A mobile robot backs up to a charging dock and presses two of these against the dock's flat pads. Design one.

It lies in a pocket 1.5 mm deep in a plastic carrier and must stand at least 2 mm proud of it. Behind its centre is the end of a 9.9 mm brass rod, turned down to 8 mm where it passes through the carrier, with an M4 thread; the rod brings the current. Its twin is 56 mm away to the side, and at least 20 mm of plastic must stay bare between them. The carrier is 58 mm high.

The pad's centre may be off by 15 mm in height and 8 mm sideways and must still land on the face, with nothing standing in front of it. Each takes 50 N and 10 A, behind a 15 A fuse. Rain and dust reach it. The pocket's outline follows your part. 400 a year.

The face must meet a pad that is up to 15 mm off in height and 8 mm to the side. A plate 28 mm wide and 44 mm high gives 22 and 14 mm from its centre. It leaves 28 mm of plastic towards its twin.

Copper carries the 10 A with hardly any loss. The plate is cut by laser from 4 mm sheet, and its hole is then countersunk with a stock 90 degree cutter, so it needs no tool of its own.

Of the 4 mm, 1.5 lie in the pocket and 2.5 stand proud. The thickness also takes the whole head of a countersunk M4 screw, 2.5 mm deep, so nothing projects from the face. That one screw clamps the plate on the rod. The oblong outline in its pocket stops it from turning, and 4 mm corner radii suit a milled pocket.

CAD program (OpenSCAD, mm):

```openscad
// Contact.

$fn = 96;

SIZE = 4;
CLEAR = 4.5;
SUNK_HEAD = 2.24;  // ISO 10642 head, in diameters
CONTACT = [28, 44, 4];
eps = 0.01;

w = CONTACT[0];
h = CONTACT[1];
t = CONTACT[2];

module outline(size, radius) {
    offset(r = radius)
        offset(delta = -radius)
            square(size, center = true);
}

// Holes that go down from each place, against its z.
module hole(d, depth) {
    translate([0, 0, -depth - eps])
        cylinder(d = d, h = depth + 2 * eps);
}

// Countersunk clearance holes for ISO 10642.
module sunk(size, depth) {
    head = SUNK_HEAD * size / 2;
    sink = head - size / 2;
    hole(CLEAR, depth);
    translate([0, 0, -sink])
        cylinder(r1 = size / 2, r2 = head + eps, h = sink + eps);
}

difference() {
    linear_extrude(t)
        outline([w, h], radius = 4);
    translate([0, 0, t])
        sunk(SIZE, t);
}
```
